At the front of a gas-shielded welding torch, this piece holds the contact tip and the nozzle. Distances are from the end of the copper neck.

- Neck: 14 mm outside, 8 mm bore; the joint is permanent.
- Contact tip: M6, 8 mm of thread, its shoulder at 36 mm.
- Nozzle: pushed on, 17 mm bore from 6 to 20 mm, then 19 mm. Its insulated collar reaches back over the holder with a 20.2 mm bore.
- A wire liner 4 mm thick must reach the rear of the tip at 28 mm.
- Gas arrives round the liner and has to leave inside the nozzle, evenly on both sides.
- 350 A pass through to the tip, close to the arc's heat.
- 25 a year, plus spares.

Everything here lies on one axis, so it is a turned part. Brass C360 cuts cleanly, takes a silver braze and conducts well enough over this short length.

A spigot 7.9 mm across and 12 mm long enters the neck and leaves 0.1 mm for the braze. A 20 mm flange, 6 mm thick, stops it on the neck's end and stops the nozzle on its other side. The nozzle's seat is 16.95 mm, 0.05 mm under the nozzle's bore, so the nozzle slides on, and comes off for cleaning or a new tip. A seat 0.08 mm over the bore would be a press fit: it takes several kilonewtons and strains the copper past its yield. A split ring holds the nozzle instead. It is bent from 1.2 mm stainless spring wire, 17.5 mm across when free, with a gap of 3 mm, and lies in a groove at 13 mm, 1.3 mm wide and 14.4 mm across its floor. Squeezed to 17 mm, it presses on the nozzle's bore with about 50 N in all. At a friction of 0.2 that holds the 70 g nozzle with 10 N, fourteen times its weight, and a hand can pull it off. A wider ring would grip harder, but could hang to one side and catch on the rear edge of the nozzle's bore.

In front the body narrows to 11 mm, which leaves a gas space under the nozzle. The 5 mm bore leaves 7 mm² round the liner. One 2 mm drill right through at 23 mm makes two opposite outlets of 6 mm² together, just past the nozzle's seat. The M6 thread is 10 mm deep.

The part in FreeCAD (millimetres):

```python
"""Tip holder."""

import FreeCAD as App
import Part
from FreeCAD import Vector

neck_d = 14
neck_wall = 3
nozzle_seat = 16.95  # slides in the nozzle's bore of 17
groove_d, groove_z, groove_w = 14.4, 13, 1.3  # for the split ring of 1.2 wire that holds the nozzle
tip_holder_section = [
    (5, -12, 0.3),
    (neck_d - 2 * neck_wall - 0.1, -12, 0.5),
    (neck_d - 2 * neck_wall - 0.1, 0),
    (20, 0, 0.5),
    (20, 6),
    (nozzle_seat, 6),
    (nozzle_seat, groove_z),
    (groove_d, groove_z),
    (groove_d, groove_z + groove_w),
    (nozzle_seat, groove_z + groove_w),
    (nozzle_seat, 20, 0.5),
    (11, 20),
    (11, 36, 0.5),
    (5, 36),
]
tip_holder_holes = {
    "tip": Part.makeCylinder(6 / 2, 10, Vector(0, 0, 36 - 10)),  # M6
    "gas": Part.makeCylinder(2 / 2, 12, Vector(-6, 0, 23), Vector(1, 0, 0)),  # across both walls
}


def corners(section_):
    """Corners in the XZ plane of a turned section given as (diameter, z, chamfer)."""
    points, out = [Vector(p[0] / 2, 0, p[1]) for p in section_], []
    for k, here in enumerate(points):
        size = section_[k][2] if len(section_[k]) > 2 else 0
        near = (points[k - 1], points[(k + 1) % len(points)])
        out += [here + (p - here).normalize() * size for p in near] if size else [here]
    return out


def half_section(section_):
    points = corners(section_)
    return Part.Face(Part.makePolygon(points + [points[0]]))


def turned(section_, *holes):
    part = half_section(section_).revolve(Vector(0, 0, 0), Vector(0, 0, 1), 360)
    for hole in holes:
        part = part.cut(hole)
    return part


result = turned(tip_holder_section, *tip_holder_holes.values())
Part.show(result)
```
